This is the arm that turns a helicopter servo's shaft movement into push rod movement. Heights in mm from the shaft's tip.

- Shaft: steel, 25-tooth involute spline, module 0.15, pressure angle 30°, 3.98 over the teeth and 3.285 at their roots, each tooth 0.182 thick on the 3.75 pitch circle, from the tip down to −3.2. It must fit without free play and come off again by hand.
- M2 button-head screw, 4 long, with a washer 4.5 across, into the shaft.
- The servo's round boss, 8.6 across, ends at −3.6; the arm must not touch it.
- Links need 1 mm holes, at several radii covering at least 6 to 12, usable on either side of the shaft.
- Torque 0.255 N m at stall.
- Used outdoors, with the odd crash. 30,000 a year.

Two tapered arms give links on both sides. I mould them in unfilled PA6, which is tough in a crash and yields enough to press onto the spline without cracking.

Each arm has five holes, from 5 to 13.4 mm. Stall torque in the outermost hole is a 19 N pull, or 198 N mm at the edge of the hub. On a section 1.8 mm thick and about 5.5 mm wide that is 22 MPa, which PA6 carries.

The splined socket is made 0.015 mm tight across each tooth, which removes free play but still lets it pull off. It is 2.5 mm deep under a 1 mm web. The web rests on the shaft's tip, and the screw and washer clamp it there, so tightening does not wedge the hub open.

The hub is 5.9 mm across below the arms and reaches down to −2.5, leaving 1.1 mm to the servo's boss. A cone at the socket's mouth starts it on the spline.

The part in CadQuery (millimetres):

```python
"""Horn. z = 0 is the underside of the arms."""

import math
import cadquery as cq

TOOTH_DEPTH = 2.3  # modules


def tip_d(gear):
    module, teeth, shift, _ = gear
    return module * (teeth + 2 + 2 * shift)


GEAR_CHAMFER = 0.1
SPLINE_ANGLE = 30
HORN_SPLINE = (0.15, 25, -0.22, 0.03)  # a push fit, 0.015 tight across each tooth and clear at tip and root
SEAM_STEP = 0.05
HORN_REACH, HORN_TIP_D, HORN_T = 15.4, 4.1, 1.8
HUB_D, HUB_H, HORN_EDGE_R, HORN_DRAFT = 6, 3.5, 0.3, 2
HORN_WEB, HORN_LEAD_IN = 1, 0.5
LINK_D, LINK_FIRST, LINK_PITCH, LINK_HOLES = 1, 5, 2.1, 5  # holes for the push rods
WASHER_BORE = 2.2


def toothed(gear, angle):
    """Involute outline with fully rounded roots and a tooth on +X."""
    module, teeth, shift, thinning = gear
    pitch_r, tip_r = module * teeth / 2, tip_d(gear) / 2
    root_r, base_r = tip_r - TOOTH_DEPTH * module, pitch_r * math.cos(math.radians(angle))
    thickness = module * (math.pi / 2 + 2 * shift * math.tan(math.radians(angle))) - thinning

    def roll(r):
        return math.acos(min(base_r / r, 1))

    def half_tooth(r):
        return thickness / (2 * pitch_r) + math.tan(roll(pitch_r)) - roll(pitch_r) - math.tan(roll(r)) + roll(r)

    def polar(r, a):
        return r * math.cos(a), r * math.sin(a)

    def flank(r, side, tooth):
        return polar(r, 2 * math.pi * tooth / teeth + side * half_tooth(r))

    # The flanks end where one arc, tangent to both, reaches the root circle
    foot_r = pitch_r
    for _ in range(12):
        half_gap = math.pi / teeth - half_tooth(foot_r)
        foot_r = (root_r + foot_r * math.sin(half_gap) * math.tan((math.pi / 2 - roll(foot_r) - half_gap) / 2)) / math.cos(half_gap)
    radii = [foot_r + (tip_r - foot_r) * k / 4 for k in range(5)]
    outline = cq.Workplane("XY").moveTo(*flank(foot_r, -1, 0))
    for tooth in range(teeth):
        rise = [flank(r, -1, tooth) for r in radii]
        fall = [flank(r, 1, tooth) for r in reversed(radii)]
        crest = polar(tip_r, 2 * math.pi * tooth / teeth)
        trough = polar(root_r, 2 * math.pi * (tooth + 0.5) / teeth)
        outline = (
            outline.spline(rise[1:], includeCurrent=True)
            .threePointArc(crest, fall[0])
            .spline(fall[1:], includeCurrent=True)
            .threePointArc(trough, flank(foot_r, -1, tooth + 1))
        )
    return outline.close()


def horn_plan():
    tip_x = HORN_REACH - HORN_TIP_D / 2
    lean = math.asin((HUB_D - HORN_TIP_D) / 2 / tip_x)
    rx, ry = HUB_D / 2 * math.sin(lean), HUB_D / 2 * math.cos(lean)
    tx, ty = tip_x + HORN_TIP_D / 2 * math.sin(lean), HORN_TIP_D / 2 * math.cos(lean)
    return (
        cq.Workplane("XY")
        .moveTo(rx, -ry)
        .lineTo(tx, -ty)
        .threePointArc((HORN_REACH, 0), (tx, ty))
        .lineTo(rx, ry)
        .threePointArc((0, HUB_D / 2), (-rx, ry))
        .lineTo(-tx, ty)
        .threePointArc((-HORN_REACH, 0), (-tx, -ty))
        .lineTo(-rx, -ry)
        .threePointArc((0, -HUB_D / 2), (rx, -ry))
        .close()
    )


socket_top = HORN_T - HORN_WEB
horn = horn_plan().extrude(HORN_T, taper=HORN_DRAFT).faces(">Z").edges().fillet(HORN_EDGE_R)
hub = cq.Workplane("YX").circle(HUB_D / 2 - SEAM_STEP).extrude(HUB_H - HORN_T, taper=HORN_DRAFT)
horn = horn.union(hub)

# Splined socket with its lead-in, and the screw's hole
mouth_r = tip_d(HORN_SPLINE) / 2 + GEAR_CHAMFER
socket = toothed(HORN_SPLINE, SPLINE_ANGLE).extrude(-HUB_H).translate((0, 0, socket_top))
lead_in = cq.Solid.makeCone(mouth_r, mouth_r - HORN_LEAD_IN, HORN_LEAD_IN, cq.Vector(0, 0, HORN_T - HUB_H))
horn = horn.cut(socket).cut(cq.Workplane(obj=lead_in))
horn = horn.faces(">Z").workplane(origin=(0, 0, 0)).hole(WASHER_BORE)

# Link holes
links = [(side * (LINK_FIRST + k * LINK_PITCH), 0) for side in (-1, 1) for k in range(LINK_HOLES)]
horn = horn.faces(">Z").workplane(origin=(0, 0, 0)).pushPoints(links).hole(LINK_D)

result = horn
```
